Four copper connection rings join the coils of a servo motor, and this carrier holds them over the rear coil heads, each apart from the next and at its right angle. Taking the top of the end cap below as zero, 24 wire ends of 1.2 mm rise at 57 mm radius, 6° either side of twelve teeth at 15°, 45° and so on; the rings are 134 to 148 mm across with 5 mm wide inward tabs, stacked at 1.5 mm pitch with insulating foils of 124 to 152 mm; the lowest ring has tabs at 9° and every 30°, and the three above it have a lead tab at 240°, 270° and 300° in turn, each with four wire tabs 21°, 111°, 201° and 291° further on; and the end cap's flanges measure 154 mm over their corners, with gaps of about 8 mm at 0° and every 30°. A 98.6 mm rotor must pass through, the housing bore is 166 mm, two sensor leads rise at 315°, a lead duct plants two 3 mm pegs at (±13, -78.3), the winding runs near 125 °C, and 4,000 are wanted yearly.

Heat, live copper and many small locating features point to a moulding in PPS-GF40, which stands 125 °C with margin.

- **Trough:** a 2 mm floor and two walls hold rings and foils. In the inner wall each tab has a notch, 5.3 mm wide at its foot, that begins at its own ring's height. The notches centre and clock the rings, and a ring can't sink to a wrong level.
- **Wire ends:** 24 funnels narrow from 3.6 to 1.4 mm through the floor and bring each wire under the hole in its tab.
- **Location:** a 154.4 mm skirt drops over the end cap's flanges, and three keys 6.8 mm wide enter the gaps between them.
- **Leads:** a chimney takes the sensor's wires past the live tabs, and two bosses receive the duct's pegs.

The bore is 106 mm, so the rotor passes with 3.7 mm all round. Walls and funnels taper along the die's opening.

CAD program (CadQuery, mm):

```python
"""Ring carrier. A trough over the rear end cap for the four connection rings; a notch at its own height takes each tab, which centres and clocks its ring."""

from math import cos, radians, sin
import cadquery as cq

TEETH, FIRST_TOOTH = 12, 15
PEG_D = 3
CAP_WALL = 1.5
WIRE_D = 1.2
TAIL_R = 57
TAIL_ANGLE = 6
BUS_T = 1
TAB_W = 5
FOIL_BORE, FOIL_D, FOIL_T = 124, 152, 0.5  # creepage from ring to ring: 4.5 round the outer edge, 5.5 at a tab
CARRIER_BORE = 106
CARRIER_H = 8.5
CARRIER_T = 2
SKIRT_BORE, SKIRT_L, FUNNEL_D, TAB_PLAY = 154.4, 4, 3.6, 0.3
BUS_PITCH = BUS_T + FOIL_T
PHASE_ANGLES = (240, 270, 300)  # where the leads U, V and W leave their rings
SENSOR_TOOTH = 10
POST = (13, -78.3)
POST_PEG_L = 6


def polar(r, angle):
    """A place at radius r, turned to face outwards."""
    return cq.Location((r * cos(radians(angle)), r * sin(radians(angle)), 0), (0, 0, 1), angle)


TOOTH_PITCH = 360 / TEETH
TOOTH_ANGLES = [FIRST_TOOTH + TOOTH_PITCH * k for k in range(TEETH)]

TAIL_HOLE_D = WIRE_D + 0.2
STAR_TABS = [a - TAIL_ANGLE for a in TOOTH_ANGLES]
PHASE_TABS = [a + TAIL_ANGLE for a in TOOTH_ANGLES[::3]] + [0]
SENSOR_ANGLE, POSTS = TOOTH_ANGLES[SENSOR_TOOTH], [(side * POST[0], POST[1]) for side in (1, -1)]
COMB_R, CARRIER_WALL_R, SKIRT_R = FOIL_BORE / 2 - 0.2, FOIL_D / 2 + 0.3, SKIRT_BORE / 2
CARRIER_R = SKIRT_R + 1.9
CARRIER = [(CARRIER_BORE / 2, 0), (SKIRT_R - 0.1, 0), (SKIRT_R + 0.3, -SKIRT_L), (CARRIER_R - 0.1, -SKIRT_L), (CARRIER_R, 0), (CARRIER_R - 0.05, CARRIER_T),
           (CARRIER_WALL_R + CARRIER_T, CARRIER_T), (CARRIER_WALL_R + CARRIER_T - 0.1, CARRIER_H), (CARRIER_WALL_R + 0.2, CARRIER_H), (CARRIER_WALL_R, CARRIER_T),
           (COMB_R, CARRIER_T), (COMB_R - 0.2, CARRIER_H), (COMB_R - CARRIER_T + 0.2, CARRIER_H), (COMB_R - CARRIER_T, CARRIER_T), (CARRIER_BORE / 2 + 0.1, CARRIER_T)]


def funnels():
    """They gather the coils' tails and hold each under the hole in its tab."""
    cone = cq.Solid.makeCone(FUNNEL_D / 2, TAIL_HOLE_D / 2, CARRIER_T)
    places = [polar(TAIL_R, a + side * TAIL_ANGLE) for a in TOOTH_ANGLES for side in (1, -1)]
    return cq.Workplane("XY").pushPoints(places).eachpoint(lambda loc: cone.moved(loc))


carrier = cq.Workplane("XZ").polyline(CARRIER).close().revolve(360, (0, 0, 0), (0, 1, 0))

levels = [(0, STAR_TABS)] + [(angle, PHASE_TABS) for angle in PHASE_ANGLES]
for level, (turn, tabs) in enumerate(levels):
    notches = (
        cq.Workplane("XY")
        .workplane(offset=CARRIER_T + level * BUS_PITCH)
        .pushPoints([polar(COMB_R - CARRIER_T / 2, turn + angle) for angle in tabs])
        .rect(2 * CARRIER_T, TAB_W + TAB_PLAY)
        .extrude(CARRIER_H, taper=-1.5)
    )
    carrier = carrier.cut(notches)
carrier = carrier.cut(funnels())

# Three keys drop between the end cap's flanges
keys = (
    cq.Workplane("XY")
    .polarArray(SKIRT_R - 0.2, 0, 360, 3)
    .rect(2, 6.8)
    .extrude(-3, taper=3)
)
carrier = carrier.union(keys)

# A chimney takes the sensor's leads past the live tabs; two bosses take the lead duct
chimney = polar(TAIL_R, SENSOR_ANGLE)
carrier = carrier.union(
    cq.Workplane("XY").pushPoints([chimney]).slot2D(7.4, 5).extrude(CARRIER_H, taper=0.7)
)
carrier = carrier.union(
    cq.Workplane("XY").pushPoints(POSTS).circle(PEG_D / 2 + CAP_WALL).extrude(CARRIER_H, taper=0.7)
)
carrier = carrier.cut(
    cq.Workplane("XY").pushPoints([chimney]).slot2D(4.2, 2.2).extrude(CARRIER_H, taper=-0.7)
)
peg_hole = cq.Solid.makeCone(PEG_D / 2 - 0.1, PEG_D / 2 + 0.02, POST_PEG_L + 0.5)
for x, y in POSTS:
    carrier = carrier.cut(
        cq.Workplane(obj=peg_hole).translate((x, y, CARRIER_H - POST_PEG_L - 0.5))
    )

result = carrier
```
